Design the end closure of an electric cylinder, through which its rod passes. Datum: the barrel's end face, outward positive.
- Barrel: 75 mm square, 63 bore, M8 threads at (±29, ±29).
- Rod: 40 mm, guided by a bronze bush 46 outside and 40 long, which is pressed in from outside.
- A wiper's gland sits on the outer face, with a spigot 46 in diameter and 2 long, and two M4 screws at (0, ±30.5).
- An O-ring, 58 × 2.5, seals against the bore.
- A buffer ring, 58 outside, 42 inside and 8 thick, is glued to the inner end. The piston may come as far as −29.
- At the end of its stroke the piston can push outward with 7.5 kN.
- Screw heads may not stand proud.
- Dusty indoor air; 120 a year.

The piston stops at −29 and the buffer takes 8 mm, so the spigot reaches 21 mm into the barrel. The bore has to hold a 2 mm lip, the 40 mm bush and the gland's 2 mm spigot, 44 mm in all. That leaves 23 mm for the square flange outside.

Bush seat, spigot and O-ring groove should share one axis, because they set the rod in line with the barrel. I therefore turn the cap from 6061 and mill it square afterwards, to the barrel's 75 mm outline. Black anodising protects it.

The lip, 42 mm inside, stops the bush as it is pressed in and clears the rod by 1 mm. The groove's root is 59 mm, which squeezes the 2.5 mm ring to 2 mm, or 20%. The wall between groove and bush is 6.5 mm.

Four M8 screws share the 7.5 kN, about 1.9 kN each. Their heads sink 9 mm, with 14 mm of metal below.

The model, in CadQuery:

```python
"""Front cap."""

from math import radians, tan
import cadquery as cq

PITCH = {3: 0.5, 4: 0.7, 5: 0.8, 6: 1, 8: 1.25, 10: 1.5, 12: 1.75}
CORE = {3: 2.5, 4: 3.3, 5: 4.2, 6: 5, 8: 6.8, 10: 8.5, 12: 10.2}
CLEAR = {3: 3.4, 4: 4.5, 5: 5.5, 6: 6.6, 8: 9, 10: 11, 12: 13.5}
COUNTERBORE = {4: 8, 5: 10, 6: 11, 8: 14, 10: 18, 12: 20}
LEAD_IN = 0.5
DRILL_POINT = 140
BARREL_W, BARREL_BORE, BARREL_EDGE, TIE = 75, 63, 5, 29
HEAD_Z = 520
GLAND_Z = 543
HEAD_H = GLAND_Z - HEAD_Z
TIE_SUNK = 9
HEAD_SPIGOT = 21
ORING_ROOT = 59
ORING_W = 3.3
ORING_AT = 6
BUSH_D = 46
BUSH_LIP = 2
LIP_D = 42
GLAND_SCREW_Y = 30.5
SPIGOT_D = BARREL_BORE - 0.1


def tapped_hole(m, depth):
    """The space of a blind tapped hole that goes down from the origin, with its core drill ahead of the tap."""
    core = CORE[m] / 2
    drilled = depth + 2 * PITCH[m]
    point = core / tan(radians(DRILL_POINT / 2))
    return (
        cq.Workplane("XZ")
        .polyline([
            (0, 0),
            (m / 2, 0),
            (m / 2, -depth),
            (core, -depth),
            (core, -drilled),
            (0, -drilled - point),
        ])
        .close()
        .revolve(360, (0, 0), (0, 1))
    )


def make_front_cap():
    spigot = (
        cq.Workplane("XY")
        .circle(SPIGOT_D / 2)
        .extrude(-HEAD_SPIGOT)
        .faces("<Z")
        .edges()
        .chamfer(1)
    )
    groove = (
        cq.Workplane("XY", origin=(0, 0, -ORING_AT - ORING_W / 2))
        .circle(BARREL_BORE / 2)
        .circle(ORING_ROOT / 2)
        .extrude(ORING_W)
    )
    part = (
        cq.Workplane("XY")
        .rect(BARREL_W, BARREL_W)
        .extrude(HEAD_H)
        .edges("|Z")
        .fillet(BARREL_EDGE)
        .union(spigot)
        .cut(groove)
    )

    # Bush bore with its lip and lead-in
    part = (
        part.faces(">Z")
        .workplane(origin=(0, 0, HEAD_H))
        .cboreHole(LIP_D, BUSH_D, HEAD_H + HEAD_SPIGOT - BUSH_LIP)
        .faces(">Z")
        .edges(cq.selectors.RadiusNthSelector(-1))
        .chamfer(LEAD_IN)
    )

    # Tie rod holes
    part = (
        part.faces(">Z")
        .workplane(origin=(0, 0, HEAD_H))
        .rarray(2 * TIE, 2 * TIE, 2, 2)
        .cboreHole(CLEAR[8], COUNTERBORE[8], TIE_SUNK)
    )

    # Gland screw holes
    tap = tapped_hole(4, 11)
    for y in (-GLAND_SCREW_Y, GLAND_SCREW_Y):
        part = part.cut(tap.translate((0, y, HEAD_H)))
    return part


result = make_front_cap()
```
